Design the outermost conductor of a four-bar, 630 A busbar trunking section; 8,000 are needed a year. Measured from its mid-length, it is clamped flat among other bars out to 254 mm each way, and from 308 mm on it must run parallel again, 16.5 mm to one side, to enter a joint slot 5 mm wide. A tube of 13 mm diameter crosses that slot at 347 mm and acts as depth stop. The joint's middle is at 370 mm, where an identical bar arrives from the other side, and bars may meet the joint 4 mm high or low. Pads stand 46 mm apart over and under the edges, with 0.5 mm of film on the bar. At mid-length a 17 mm bush crosses 29.5 mm below the centre line and must key the bar lengthwise. It has to survive 30 kA for 1 s from 75 °C, near 200 °C.

The fault sets the section. The pads leave 45 mm of height and the slot 5 mm of thickness; with 2 mm edge radii that is 222 mm² of copper, at 135 A/mm² in the fault. That comes to about 209 °C before the film takes up any heat.

Stock flat is cut, offset and milled, then tinned for the contacts. The 20° offset starts at about 258 mm, just outside the clamped length, with an inside radius of 8 mm.

Each tip ends at 368 mm, so two bars on their stops stay 4 mm apart. A notch 14 mm wide reaches back to 340.5 mm, where its round root meets the tube. The notch flares to 22 mm and the outer corners taper 4 mm over 10, which takes in a bar that arrives high or low. Bevels of 15° on both faces open the slot.

At mid-length a hollow of 10 mm radius, 2 mm deep, takes the bush with film between. It is rounded across the bar to spare that film.

The model, in OpenSCAD:

```openscad
// Outer bar. Conductors A and N.
// x runs from its mid-length; the bar lies on its side here, with its lower edge toward +y.

$fn = 96;
eps = 0.01;

BAR_T = 5;
BAR_H = 45;
BAR_EDGE_R = 2;
BAR_BEND_R = 8;
BLADE_PITCH = 17;
KNEE_X = 305;  // where the blades turn parallel again
TIP_X = 368;
OUTER_ANGLE = 20;
TIP_BEVEL_L = 5;
TIP_BEVEL_ANGLE = 15;
NOTCH_W = 14;  // passes round the spacer of a joint bolt
LEAD_L = 10;
LEAD_W = 4;
WRAP_T = 0.5;  // four layers of PTFE film, which outlasts 30 kA for 1 s from full load
STACK_PITCH = BAR_T + 2 * WRAP_T;
INNER_OFFSET = (BLADE_PITCH - STACK_PITCH) / 2;
OUTER_OFFSET = 3 * INNER_OFFSET;
PAD_H = 13;
ANCHOR_D = 17;
ANCHOR_SEAT_R = 10;
ANCHOR_DEPTH = (ANCHOR_D - PAD_H) / 2;
ANCHOR_CROWN_R = 4;  // the seat is rounded across the bar, to spare the film
PACK_X = -370;
JOINT_BOLT_PITCH = 46;
SPACER_D = 13;
JOINT_BOLT_X = PACK_X + JOINT_BOLT_PITCH / 2;
NOTCH_ROOT_X = -JOINT_BOLT_X - SPACER_D / 2;  // the depth stop

BEND_STEPS = 8;
CORNER_STEPS = 12;

// Half of a bar's centre line, as [x, z, slope], where it sets out toward +z on the way to its blade.
function half_path(offset, angle, end_x) =
    let (
        r = BAR_BEND_R + BAR_T / 2,
        t = r * tan(angle / 2),
        start_x = KNEE_X - offset / tan(angle) - t,
        stop_x = KNEE_X + t
    )
    concat(
        [for (i = [0:BEND_STEPS]) let (a = angle * i / BEND_STEPS)
            [start_x + r * sin(a), r - r * cos(a), a]],
        [for (i = [0:BEND_STEPS]) let (a = angle * (1 - i / BEND_STEPS))
            [stop_x - r * sin(a), offset - r + r * cos(a), a]],
        [[end_x, offset, 0]]
    );

function bar_path(offset, angle, end_x) =
    let (half = half_path(offset, angle, end_x))
    concat([for (i = [len(half) - 1:-1:0]) [-half[i][0], half[i][1], -half[i][2]]], half);

// The section of a bar, as [across, through] points.
function bar_section() =
    let (y = BAR_H / 2 - BAR_EDGE_R, z = BAR_T / 2 - BAR_EDGE_R,
         corners = [[y, z], [-y, z], [-y, -z], [y, -z]])
    [for (c = [0:3], i = [0:CORNER_STEPS])
        let (a = 90 * (c + i / CORNER_STEPS))
        corners[c] + BAR_EDGE_R * [cos(a), sin(a)]];

// The section swept along a path.
module bar(path) {
    section = bar_section();
    n = len(section);
    m = len(path);
    polyhedron(
        points = [for (s = path, p = section)
            [s[0] - p[1] * sin(s[2]), p[0], s[1] + p[1] * cos(s[2])]],
        faces = concat(
            [[for (k = [0:n - 1]) k]],
            [for (i = [0:m - 2], k = [0:n - 1])
                [i * n + k, (i + 1) * n + k, (i + 1) * n + (k + 1) % n]],
            [for (i = [0:m - 2], k = [0:n - 1])
                [i * n + k, (i + 1) * n + (k + 1) % n, i * n + (k + 1) % n]],
            [[for (k = [n - 1:-1:0]) (m - 1) * n + k]]
        ),
        convexity = 6
    );
}

// The saddle-shaped hollow in the middle of a bar's edge.
module anchor_seat() {
    crown_y = BAR_H / 2 - ANCHOR_DEPTH - ANCHOR_CROWN_R;
    translate([0, crown_y, 0])
        rotate([0, 90, 0])
            rotate_extrude(angle = 180)
                translate([ANCHOR_CROWN_R + ANCHOR_SEAT_R, 0])
                    circle(ANCHOR_SEAT_R);
}

// Lead-in on both faces of a tip
module tip_bevel() {
    bevel = (TIP_BEVEL_L + eps) * tan(TIP_BEVEL_ANGLE);
    rotate([90, 0, 0])
        linear_extrude(2 * BAR_H, center = true)
            for (side = [0, 1])
                mirror([0, side, 0])
                    polygon([
                        [TIP_X - TIP_BEVEL_L, BAR_T / 2],
                        [TIP_X + eps, BAR_T / 2 - bevel],
                        [TIP_X + eps, BAR_T]
                    ]);
}

// Notch for a joint bolt, between two tapered prongs
module joint_notch() {
    lead = LEAD_W * (LEAD_L + eps) / LEAD_L;
    linear_extrude(2 * BAR_T, center = true) {
        for (side = [0, 1])
            mirror([0, side, 0]) {
                polygon([
                    [TIP_X - LEAD_L, 0],
                    [TIP_X + eps, 0],
                    [TIP_X + eps, NOTCH_W / 2 + lead],
                    [TIP_X - LEAD_L, NOTCH_W / 2]
                ]);
                polygon([
                    [TIP_X - LEAD_L, BAR_H / 2],
                    [TIP_X + eps, BAR_H / 2 - lead],
                    [TIP_X + eps, BAR_H / 2 + 1]
                ]);
            }
        hull() {
            translate([NOTCH_ROOT_X + NOTCH_W / 2, 0])
                circle(d = NOTCH_W);
            translate([TIP_X, -NOTCH_W / 2])
                square([eps, NOTCH_W]);
        }
    }
}

difference() {
    bar(bar_path(OUTER_OFFSET, OUTER_ANGLE, TIP_X));
    // Seat for the anchor bush
    anchor_seat();
    for (end = [0, 1])
        mirror([end, 0, 0])
            translate([0, 0, OUTER_OFFSET]) {
                tip_bevel();
                joint_notch();
            }
}
```
